- The moving side of a gripper that squeezes cartons up to 600 mm long.
- Datum: the jaw's outer face and the plane under its two carriages; x from the middle.
- Carriages: at x = ±265, each with four M6 threads at ±19 mm, 35 and 105 mm behind the outer face.
- Cylinder: pulls with 686 N through a joint with an M8 thread, at x = 0, 43 mm down.
- Pad: rubber, 590 x 120 mm, glued to the inner face, its middle 135 mm down.
- With the jaw closed, the cylinder's bracket stands 47 mm behind the outer face. Hoses hang beside it, within 130 mm of the middle.
- Nothing may reach lower than 225 mm, or it meets the layer below.
- The jaw moves 50 mm, and its weight rides on the robot's wrist.
- 300 a year.

Pad and carriages need two flat faces at a right angle, so one bent sheet does it. 5052-H32 bends well and is light. Laser and press brake need no special tool at this number.

The sheet is 6 mm thick and 650 mm long. Its leg hangs 205 mm down, covers the pad and stays 20 mm above the limit. The lower corners are cut off by 30 mm.

The flange runs 115 mm back to reach the carriages' rear screws. Its middle is cut away over 440 mm, from 45 mm behind the outer face. This clears the bracket by 2 mm and leaves the hoses room to swing.

The pad's middle lies 92 mm below the pull, which gives 63 N m, half at each end. On 92 mm of net width, 31,500 / (92 x 6² / 6) = 57 N/mm², under half of the sheet's yield strength.

The model, in FreeCAD:

```python
"""Clamp jaw."""

import FreeCAD as App
import Part
from FreeCAD import Vector
from math import cos, radians

NY = Vector(0, -1, 0)
NZ = Vector(0, 0, -1)
CLEAR = {3: 3.4, 4: 4.5, 5: 5.5, 6: 6.6, 8: 9, 10: 11, 12: 13.5, 16: 18.5}


def grid(xs, ys):
    return [(x, y) for x in xs for y in ys]


def both(v):
    return -v, v


PROFILE = 40
PLATE_THICK = 10
GUIDES_AT = both(265)
FRAME_MID = -PLATE_THICK - PROFILE / 2
JAW_LONG = 650
JAW_HIGH = 205
JAW_THICK = 6
JAW_AT = -75
JAW_FLANGE = 115
JAW_CORNER = 30
JAW_NOTCH = (440, 70)
BUSH_HIGH = 21
CARRIAGE_BOLTS = grid(both(19), (-40, 30))
CYLINDER_AT = -94

JAW_TOP = FRAME_MID - BUSH_HIGH
JAW_RADIUS = 9


def section(y, z):
    """A point of the angle's section, at its left end."""
    return Vector(-JAW_LONG / 2, y, z)


def flange_notch():
    wide, deep = JAW_NOTCH
    notch = Part.makeBox(wide, 2 * deep, JAW_THICK, Vector(-wide / 2, JAW_FLANGE - deep, -JAW_THICK))
    upright = [e for e in notch.Edges if e.BoundBox.ZLength > JAW_THICK / 2]
    return notch.makeFillet(20, upright)


t = JAW_THICK
bend = JAW_RADIUS + t  # both bend radii share the centre (bend, -bend)
outer_mid = bend - bend * cos(radians(45))
inner_mid = bend - JAW_RADIUS * cos(radians(45))
outline = Part.Wire([
    Part.Arc(section(bend, 0), section(outer_mid, -outer_mid), section(0, -bend)).toShape(),
    Part.LineSegment(section(0, -bend), section(0, -JAW_HIGH)).toShape(),
    Part.LineSegment(section(0, -JAW_HIGH), section(t, -JAW_HIGH)).toShape(),
    Part.LineSegment(section(t, -JAW_HIGH), section(t, -bend)).toShape(),
    Part.Arc(section(t, -bend), section(inner_mid, -inner_mid), section(bend, -t)).toShape(),
    Part.LineSegment(section(bend, -t), section(JAW_FLANGE, -t)).toShape(),
    Part.LineSegment(section(JAW_FLANGE, -t), section(JAW_FLANGE, 0)).toShape(),
    Part.LineSegment(section(JAW_FLANGE, 0), section(bend, 0)).toShape(),
])
piece = Part.Face(outline).extrude(Vector(JAW_LONG, 0, 0))

leg_corners = [e for e in piece.Edges
               if abs(e.CenterOfMass.z + JAW_HIGH) < 0.01 and abs(e.Length - t) < 0.01]
piece = piece.makeChamfer(JAW_CORNER, leg_corners)

cuts = [flange_notch()]
for g in GUIDES_AT:
    for x, y in CARRIAGE_BOLTS:
        cuts.append(Part.makeCylinder(CLEAR[6] / 2, t, Vector(g + x, y - JAW_AT, 0), NZ))
cuts.append(Part.makeCylinder(CLEAR[8] / 2, t, Vector(0, t, CYLINDER_AT - JAW_TOP), NY))

result = piece.cut(cuts).removeSplitter()
Part.show(result)
```
